Hollow shaft for a robot joint's motor, 2500 rpm, up to 6 N m. Positions run from its gear end.

- Gear end: a wave generator with a Ø40 bore, whose inner flange has six M2 screws on a 35 mm circle.
- 11.5 to 15.5 mm: a Ø40 lip seal.
- 17.5 to 24.5 and 70 to 77 mm: ball bearings, 40 × 52 × 7. The second holds the shaft both ways.
- 26.5 to 62.5 mm: a magnet rotor, Ø43 bore, bonded on.
- 80.5 to 87.5 mm: the brake disc's hub, Ø38 with a flat 18 mm from the axis.
- 98 to 103 mm: an encoder ring, Ø36 bore.
- A Ø28 tube turns slowly inside, steadied at 99 to 103 mm by a bearing of Ø32 outside.

1,200 a year.

The diameters step down from the rotor toward both ends, so every piece slides on from its own side. The shaft is turned from 42CrMo4 and its seats are ground: the seal's lip needs a hard, smooth track, and steel keeps its grip on the bearing rings when warm. The lip runs at 5.2 m/s, which calls for about 55 HRC, and tempered bar has only about 30. The track, from 11 to 16 mm, must therefore be induction hardened before it is ground.

The nose is Ø39.99 and the bearing seats Ø40.015. The front bearing, whose bore may be up to 0.012 mm under 40, thus passes the nose with a light push at most and grips only at its seat. A collar stops the rotor at 26.5 mm, and the seat is 0.06 mm under its bore to leave room for adhesive. The rear bearing sits between the rotor seat's shoulder and a snap ring in a Ø39 groove.

A Ø30 bore clears the tube by 1 mm all round. That leaves a 5 mm wall at the nose, with 1.5 mm on either side of each M2 thread. A flat 1 mm deep drives the brake. The Ø32 nest leaves 2 mm of wall, ample for an encoder ring.

The model, in FreeCAD:

```python
"""Large motor shaft. Its gear end lies at z = 40.5, so z is the brief's position plus 40.5."""

import FreeCAD as App
import Part
from FreeCAD import Vector
from math import cos, radians, sin

GROUND, CLOSE, SLIP, BOND = 0.01, 0.02, 0.04, 0.06
BEARING_GRIP = 0.015
END_PLAY = 0.3
LEAD_IN = 0.5
METRIC = {2: 0.4}  # pitch of each thread
BEARING_W = 7
TUBE_BEARING_W = 4
CARRIER_HUB = 13
PILOT = 1.5
SHAFT_FLAT = 1
CAM_FLANGE = 2.5
RING_SEAT = 5


class Size:
    """One size of joint. Heights run from the housing's output face toward the cap."""

    def __init__(self, out_z, boss_h, flange_h, pilot_h, cam_w, circlip, stack, end_turn, rotor_gap, collar,
                 journal, hub_d, tube_bearing_d, brake_h):
        self.circlip, self.journal, self.hub_d, self.tube_bearing_d = circlip, journal, hub_d, tube_bearing_d
        self.flange_z = out_z + boss_h
        self.shoulder_z = self.flange_z + flange_h
        self.carrier_z = self.shoulder_z + pilot_h
        self.stack_z = self.carrier_z + CARRIER_HUB + rotor_gap
        self.collar_z = self.stack_z - collar
        self.rear_bearing_z = self.stack_z + stack + end_turn + 1 + PILOT
        self.brake_z = self.rear_bearing_z + BEARING_W + PILOT
        self.front_bearing_z = self.carrier_z + CARRIER_HUB - BEARING_W
        self.shaft_end = self.brake_z + brake_h + 3.5
        self.cam_z = self.carrier_z - 1 - cam_w
        self.shaft_tip = self.cam_z + CAM_FLANGE
        self.shaft_bore = self.tube_bearing_d - 2
        self.rotor_bore = self.journal + 3
        self.ring_bore = self.hub_d - 2 * SHAFT_FLAT
        self.cam_bolts = (2, 6, 6, (self.journal + self.shaft_bore) / 2)  # m, length, count, circle


LARGE = Size(
    out_z=2, boss_h=11, flange_h=31, pilot_h=8, cam_w=13,
    circlip=(39, 1.6),  # floor and groove; snap ring SW, without lugs
    stack=36, end_turn=5, rotor_gap=2, collar=1.5, journal=40, hub_d=38, tube_bearing_d=32,
    brake_h=21)


def polar(r, angle, z=0):
    return Vector(r * cos(radians(angle)), r * sin(radians(angle)), z)


def chamfered(profile):
    """The corners (r, z) of a turned profile; a third number is that corner's chamfer."""
    out = []
    for before, here, after in zip(profile[-1:] + profile[:-1], profile, profile[1:] + profile[:1]):
        corner = Vector(here[0], 0, here[1])
        if len(here) > 2:
            for p in (before, after):
                out.append(corner + (Vector(p[0], 0, p[1]) - corner).normalize() * here[2])
        else:
            out.append(corner)
    return out


def make_ring(profile):
    points = chamfered(profile)
    face = Part.Face(Part.makePolygon(points + points[:1]))
    return face.revolve(Vector(0, 0, 0), Vector(0, 0, 1), 360)


def tapped(at, m, engaged):
    """A tapped hole for a screw that goes in by the engaged length."""
    pitch = METRIC[m]
    thread = round(engaged + 1.6 * pitch, 1)
    d = round(m - pitch + 0.001, 2)
    depth = round(thread + 2.2 * pitch, 1)
    return [Part.makeCylinder(d / 2, depth, at), Part.makeCylinder(m / 2, thread, at)]


def shaft_seats(j):
    """Diameter, from and to of the ground seats: wave generator and seal, front bearing, rear bearing, encoder ring."""
    journal = j.journal + BEARING_GRIP
    return [(j.journal - GROUND, j.shaft_tip, j.front_bearing_z), (journal, j.front_bearing_z, j.front_bearing_z + BEARING_W),
            (journal, j.rear_bearing_z, j.brake_z + 2), (j.ring_bore - CLOSE, j.shaft_end - RING_SEAT, j.shaft_end)]


def motor_shaft_profile(j):
    (nose, tip, land), (journal, _, front), (_, rear, end), (ring, step, _) = ((d / 2, low, high) for d, low, high in shaft_seats(j))
    bore, hub, seat = j.shaft_bore / 2, (j.hub_d - SLIP) / 2, (j.rotor_bore - BOND) / 2
    nest, inner = j.tube_bearing_d / 2, j.shaft_end - TUBE_BEARING_W - END_PLAY
    floor, low, high = circlip_groove(j)
    return [(bore, tip), (nose, tip, LEAD_IN), (nose, land), (journal, land), (journal, front), (seat, front), (seat, j.collar_z),
            (seat + 1.5, j.collar_z), (seat + 1.5, j.stack_z), (seat, j.stack_z), (seat, rear, 0.3), (journal, rear),
            (journal, low), (floor / 2, low), (floor / 2, high), (journal, high),
            (journal, end, 0.3), (hub, end), (hub, step), (ring, step), (ring, j.shaft_end, 0.3),
            (nest, j.shaft_end, 0.3), (nest, inner), (bore, inner)]


def shaft_flat(j):
    """From and to of the flat that drives the brake's hub."""
    return j.brake_z + 2, j.shaft_end


def circlip_groove(j):
    """Floor diameter, from and to."""
    floor, groove = j.circlip
    low = j.rear_bearing_z + BEARING_W
    return floor, low, low + groove


def motor_shaft_holes(j):
    m, length, count, circle = j.cam_bolts
    holes = []
    for k in range(count):
        holes += tapped(polar(circle / 2, k * 360 / count, j.shaft_tip), m, length - CAM_FLANGE)
    return holes


j = LARGE

low, high = shaft_flat(j)
shaft = make_ring(motor_shaft_profile(j))
flat = Part.makeBox(5, j.hub_d, high - low, Vector(j.ring_bore / 2, -j.hub_d / 2, low))
shaft = shaft.cut([flat] + motor_shaft_holes(j))

result = shaft.removeSplitter()
Part.show(result)
```
